A 16 kg single-cylinder engine stands on a mower deck of 3 mm sheet and turns 53 times a second. The deck needs a cross beam underneath, so that the engine doesn't shake it in resonance.

- It is welded to the deck's flat underside, just ahead of the engine's two front bolts.
- The skirts' inner faces are 570 mm apart, with 3 mm inside bend radii at the top.
- The deck hangs from points 449 mm apart.
- The blade's wings pass 60 mm below the underside.
- Two lengthwise ribs, 40 mm deep, will be welded to its rear face.
- The deck is powder coated and baked after welding.
- Wet clippings; 600 a year.

Depth gives stiffness, and the ribs set a natural depth of 40 mm, which still leaves 20 mm to the blade's wings. I choose stock 20 × 40 × 2 mm tube in S235, set on edge. A closed section also resists the engine's rocking better than a flat bar.

Its second moment of area is about 40,000 mm⁴. With the whole engine at the middle of the 449 mm span, it sinks 157 × 449³ / (48 × 210,000 × 40,000) = 0.035 mm. That puts the bounce near 85 Hz, well above 53.

The length is 564 mm, which is 3 mm short of each skirt. The square ends then clear the bend radii and the tube lies flat on the sheet.

A 5 mm hole in the middle of the underside vents the tube in the oven and drains it in use.

Open ends, 3 mm from the skirts, let wet clippings pack in and rust the tube from inside, where little powder reaches. So each end has a 15 × 35 × 2 mm steel plate, its corners rounded to 2 mm to enter the 16 × 36 mm bore, let in flush and welded all round; the 5 mm hole is then the only opening.

The part in CadQuery (millimetres):

```python
"""Deck tube."""

import cadquery as cq

VENT_HOLE = 5
DECK_T = 3
DECK_HALF = 288
DECK_TUBE = (20, 40, 2)
END_PLATE_T = 2  # keeps wet clippings out of the tube

DECK_INSIDE = DECK_HALF - DECK_T


def box_tube(width, height, thickness, half, end_plate=0):
    """Across the machine, with a vent underneath."""
    # each plate is drawn with its weld, which fills the 0.5 mm gap round it
    inside = (
        cq.Workplane("XY")
        .box(width - 2 * thickness, 2 * (half - end_plate), height - 2 * thickness)
        .edges("|Y")
        .fillet(thickness)
    )
    vent = (
        cq.Workplane("XY", origin=(0, 0, -height / 2))
        .circle(VENT_HOLE / 2)
        .extrude(thickness)
    )
    return (
        cq.Workplane("XY")
        .box(width, 2 * half, height)
        .edges("|Y")
        .fillet(2 * thickness)
        .cut(inside)
        .cut(vent)
    )


result = box_tube(*DECK_TUBE, DECK_INSIDE - DECK_T, END_PLATE_T)
```
